- Holds the front end of a water pipe beside the barrel of a firefighting robot, just behind the nozzle.
- Datum: the barrel's axis, seen from behind.
- Barrel: mild steel tube, 318.1 mm outside radius, 3 mm wall.
- Pipe: stainless, 88.9 mm outside, parallel to the barrel, 290 mm to the right and 320 mm up. It is lowered in from above as a finished assembly.
- A 25 mm square strut comes from a stronger bracket behind and butts on the rear face, centred 302 mm to the right and 240 mm up.
- Load: the jet's recoil, 1.6 kN backward along the pipe, with the weight of pipe, water and nozzle.
- Spray and vibration. 30 a year.

The pipe runs 69 mm clear of the barrel, so the saddle is a short bridge between two round surfaces. A flat plate across both does it, laser-cut from 8 mm S235, with each edge cut to the tube that it meets. That also sets the pipe's distance from the barrel without a jig. The plate can still slide round and along the barrel, so its place is marked out there before it is tacked.

The upper edge cups about 120° of the pipe's underside. It is open above, so the finished pipe drops in. The foot follows the barrel for about 98 mm, which gives a long weld on a thin tube.

A plate is strong against weight, which acts in its plane, and weak against recoil, which acts across it. The 1.6 kN therefore goes into the strut. The plate is carried out to 326 mm to the right of the barrel's axis, so that the strut's whole end lands on it with room for a weld all round.

The model, in build123d:

```python
"""Front saddle. The origin is on the barrel's axis, midway through the plate; seen from behind, x runs to the left and y up, and z runs forward to the nozzle."""

import math
from build123d import *

WELD_GAP = 0.1  # between the barrel's rear shell and its front shell, which is strapped tight on it before welding
DUCT_R = 310
DUCT_T = 5
SHELL_T = 3
SHELL_R = DUCT_R + DUCT_T
MUZZLE_R = SHELL_R + WELD_GAP + SHELL_T
PLATE_T = 8
PIPE_AT = (-290, 320)
PIPE_D = 88.9


def polar(r, angle):
    return r * math.cos(math.radians(angle)), r * math.sin(math.radians(angle))


SADDLE_OUTLINE = [(-262, 312), (-326, 304), (-326, 222), polar(DUCT_R - 5, 143), polar(DUCT_R - 5, 125)]
outline = SADDLE_OUTLINE
shell_radius = MUZZLE_R
pipe = True
holes = ()

with BuildPart() as part:
    with BuildSketch():
        Polygon(*outline, align=None)
        Circle(shell_radius, mode=Mode.SUBTRACT)
        if pipe:
            with Locations(PIPE_AT):
                Circle(PIPE_D / 2, mode=Mode.SUBTRACT)
        for point in holes:
            with Locations(point):
                Circle(5 / 2, mode=Mode.SUBTRACT)
    extrude(amount=PLATE_T / 2, both=True)

result = part.part
```
